Design the button on a toy robot's chest. A child of three presses it, often off-centre, and it works a switch on the board behind.

Measure forward from the board's front face, with the switch's axis as centre. The switch's plunger stands 5 mm high when free, travels 1.3 mm and takes 1.6 N; its own spring returns the button.

The button slides in an opening in a fixed bezel. The opening starts 11 mm forward and narrows towards the front by 0.7 degrees a side. At its rear it lies 0.3 mm outside a smooth curve through these points (x, up), mirrored in x: 0, 14.3; 9.5, 12.4; 15.2, 8.3; 17.2, 2.5; 13.6, -6.6; 6.8, -13.6; 0, -15.6. The bezel's face is a dome of 50 mm radius, 19.5 mm forward at its top, which lies 2 mm below the axis. Behind the opening, 4 mm is free all round.

The button must not fall out or rattle. Indoor use; 150,000 a year.

The button has to stay in its opening, slide freely and sit lightly on the switch. It is one ABS moulding: a hollow cap with a 1.1 mm front, a flange and a stem.

The cap follows the opening's curve and its 0.7 degree taper, with 0.35 mm of gap all round. The flange is 1.4 mm thick and stands about 1.3 mm out, so it catches behind the opening by about 0.9 mm.

The 3.2 mm stem ends 4.7 mm above the board. The switch is 5 mm high when free, so it is always pressed by 0.3 mm. That holds the flange against the bezel and stops the rattle, and leaves 1.0 mm of travel.

The face is domed like the bezel and stands 0.4 mm proud, with a 0.7 mm edge radius, so a finger finds it. The mould parts at the flange and is gated there, where the bezel hides both marks.

The stem is a cross of two ribs, 3.2 mm wide at the tip. They are 0.7 mm thick where they meet the 1.1 mm front, under two thirds of it, and thin to 0.5 mm at the tip. A solid stem would be 3.5 mm thick there, over three times the front, and would leave a sink mark in the middle of the face. The ribs are 14 mm deep, so the mould forms them in a split insert, which lets the air out at their tips.

CAD program (build123d, mm):

```python
"""Chest button. It faces -y, and z is up. The board's front face lies at y = -24 and the switch's axis at x = 0, z = 153; depths are measured forward from y = 0."""

import functools
import math
from build123d import *

THIN = 1.1  # the cap's front
DRAFT = 0.7
FRONT = Plane.XZ
FLANGE = 1.4
BUTTON_Z, BEZEL_DEPTH, BEZEL_DOME = 153, 43.5, 50
BUTTON_HALF = [(0, 14.3), (9.5, 12.4), (15.2, 8.3), (17.2, 2.5), (13.6, -6.6), (6.8, -13.6), (0, -15.6)]
BUTTON_SEAT = 35
TACT_H = 4.7
STEM_W, STEM_T = 3.2, (0.7, 0.5)  # a cross of two ribs: width at the tip; thickness at the front, kept thin against a sink mark, and at the tip
MAIN_BOARD_AT = 24
cut = functools.partial(add, mode=Mode.SUBTRACT)


def outline(*corners):
    """A flat face through corners (u, v) or (u, v, radius)."""
    with BuildSketch() as sketch:
        with BuildLine():
            Polyline(*[c[:2] for c in corners], close=True)
        make_face()
        for corner in corners:
            if len(corner) > 2:
                fillet(sketch.vertices().sort_by_distance((*corner[:2], 0))[0], corner[2])
    return sketch.face()


def oblong(u0, u1, v0, v1, radius=0):
    return outline(*[(u, v, radius) if radius else (u, v) for u, v in ((u0, v0), (u1, v0), (u1, v1), (u0, v1))])


def both_ways(half):
    """The whole of an outline of which the half at +u is given, from the top down."""
    return [*half, *[(-p[0], *p[1:]) for p in reversed(half) if p[0]]]


def smooth(points):
    """A flat face inside a closed spline, which is level at its first point."""
    return Face(Wire([Edge.make_spline([Vector(*p) for p in (*points, points[0])], [Vector(1, 0)] * 2, scale=False)]))


def slab(plane, face, h0, h1):
    """A face extruded from h0 to h1 along a plane's normal."""
    return Solid.extrude(plane.offset(h0) * face, plane.z_dir * (h1 - h0))


def stem_rib(turn):
    """One of the stem's two ribs, from inside the cap's front to the switch. It narrows towards its tip, for draft."""
    root, tip = STEM_T
    ends = [(BEZEL_DEPTH - 0.5, (STEM_W + root - tip) / 2, root / 2), (MAIN_BOARD_AT + TACT_H, STEM_W / 2, tip / 2)]
    return Solid.make_loft([FRONT.offset(h) * Pos(0, BUTTON_Z) * Rot(0, 0, turn) * oblong(-u, u, -v, v).outer_wire() for h, u, v in ends], ruled=True)


def beyond(plane, h, way=1):
    """All that lies past the height h."""
    return slab(plane, oblong(-400, 400, -400, 400), h, h + 400 * way)


def chest_face(half, grow=0.0):
    """The bezel's or the button's outline, its points moved outward by grow."""
    points = [Vector(x, z) for x, z in both_ways(half)]
    ways = [(points[k - 1] - points[(k + 1) % len(points)]).normalized() for k in range(len(points))]
    return smooth([(p.X + grow * w.Y, p.Y - grow * w.X + BUTTON_Z) for p, w in zip(points, ways)])


def chest_dome(proud):
    return Pos(0, BEZEL_DOME - BEZEL_DEPTH - proud, BUTTON_Z - 2) * Rot(0, 0, 90) * Solid.make_sphere(BEZEL_DOME)


def chest_wall(half, grow, root, tip, draft):
    """A drafted wall round the bezel's or the button's outline, which is grown by grow at root."""
    lean = abs(tip - root) * math.tan(math.radians(draft))
    return Solid.make_loft([FRONT.offset(root) * chest_face(half, grow).outer_wire(), FRONT.offset(tip) * chest_face(half, grow - lean).outer_wire()], ruled=True)


with BuildPart() as button:
    add(chest_wall(BUTTON_HALF, 0.05, 26, 46, DRAFT) & chest_dome(0.4), clean=False)
    fillet(button.faces().filter_by(GeomType.SPHERE).edges(), 0.7)
    add(slab(FRONT, chest_face(BUTTON_HALF, 1.2), BUTTON_SEAT - FLANGE - 1, BUTTON_SEAT))
    cut(beyond(FRONT, BUTTON_SEAT - FLANGE, -1))
    cut(chest_wall(BUTTON_HALF, -1.4, BUTTON_SEAT - 2, 47, DRAFT) & chest_dome(0.4 - THIN))
    add([stem_rib(turn) for turn in (0, 90)])

result = button.part
```
